A pair of these, facing each other under a pipette holder, carries a handheld pipette by its ends. From the middle of the pipette's nose (x forward, y outward, mm), the nose reaches x ±8.5 and y 58, and above it a ledge runs on to y 61; it is put in leaning forward by up to 21°, swung upright, and must then not slide forward. The holder's flat underside spans x −20.5 to −9.5 and ends at y 66, with an M3 thread at (−12.8, 61.7) and a 2 mm dowel at (−13.4, 52). A fold-down insert for shorter pipettes needs a rest behind x −11, in to y 41, and its 2.5 mm sprung ball needs a catch at x 2.5, 2 mm below the ledge. Each end carries 4 N; 800 a year, wiped with alcohol.

The hook is a flat shape, milled from 5 mm aluminium and anodised. The ledge rests on its top face, and the nose hangs in a seat whose end wall is at y 58.15.

The seat's width comes from the lean. With 0.8 mm chamfers above and below, 3.4 mm of straight wall remains, and 17 / cos 21° + 3.4 tan 21° = 19.5 mm. The seat therefore runs from x −11 to 8.5, with the spare room behind the nose. In front, a barb reaches 5 mm inwards and stops the nose from sliding out.

A tongue runs inwards to y 41 as the insert's rest, and a 2 mm hole in the end wall catches its ball.

The screw hole is countersunk on both faces, so one part serves either end when turned over. The dowel keeps it from swivelling on its single screw. Bending under 4 N is about 2 MPa.

The model, in CadQuery:

```python
"""Hook. One piece serves either end of the pipette, turned over; its tongue carries the lowered insert for shorter pipettes."""

import cadquery as cq

LEAD_IN = 0.8
HOLDER_X = (-20.5, -9.5)
HOLDER_L = 132
HOOK_T, HOOK_W, HOOK_TIP, HOOK_BARB = 5, 8, 17, 5
NOSE_W = 17
WIDE_NOSE = 116
NARROW_NOSE = 80
NOSE_PLAY = 0.3
SEAT_BACK = -11
HOOK_TONGUE = -14.5
WIDE_SEAT = (WIDE_NOSE + NOSE_PLAY) / 2
PIN_X = -16.5
FLAP_DETENT = (4.5, 19)
FLAP_HALF = NARROW_NOSE / 2 + HOOK_W
DETENT_D = 2
HOOK_PIN = 2
CLEAR = {2: 2.4, 3: 3.4, 4: 4.5}
SUNK = {3: 6.72, 4: 8.96}
SLIP = 0.02

HOOK_SCREW, HOOK_DOWEL = (-12.8, 61.7), (-13.4, 52)


def prism(corners, thickness):
    """A plate about the XY plane through corners (u, v) or (u, v, radius)."""
    plate = (
        cq.Workplane("XY")
        .polyline([corner[:2] for corner in corners])
        .close()
        .extrude(thickness / 2, both=True)
    )
    for u, v, radius in (corner for corner in corners if len(corner) == 3):
        plate = plate.edges(cq.selectors.NearestToPointSelector((u, v, 0))).fillet(radius)
    return plate


def countersunk(body, face, place, d):
    """Clearance hole for an ISO 10642 screw."""
    return body.faces(face).workplane(origin=(*place, 0)).cskHole(CLEAR[d], SUNK[d], 90)


outer, nose, barb = HOLDER_L / 2, NOSE_W / 2, WIDE_SEAT - HOOK_BARB
corners = [
    (HOLDER_X[0], outer),
    (HOLDER_X[0], FLAP_HALF + 2),
    (HOOK_TONGUE, FLAP_HALF + 2, 1.7),
    (HOOK_TONGUE, FLAP_HALF - 7, 1),
    (SEAT_BACK, FLAP_HALF - 7, 1),
    (SEAT_BACK, WIDE_SEAT, 1.7),
    (nose, WIDE_SEAT, 1.7),
    (nose, barb, 1),
    (HOOK_TIP, barb, 4.5),
    (HOOK_TIP, outer, 8),
]
hook = prism(corners, HOOK_T).faces("|Z").edges().chamfer(LEAD_IN)
hook = countersunk(hook, ">Z", HOOK_SCREW, 3)
hook = countersunk(hook, "<Z", HOOK_SCREW, 3)
hook = hook.faces(">Z").workplane(origin=(*HOOK_DOWEL, 0)).hole(HOOK_PIN + SLIP)

# catch for the ball of the lowered insert
detent = (
    cq.Workplane("XZ", origin=(PIN_X + FLAP_DETENT[1], WIDE_SEAT, HOOK_T - FLAP_DETENT[0]))
    .circle(DETENT_D / 2)
    .extrude(-1)
)
hook = hook.cut(detent)

result = hook
```
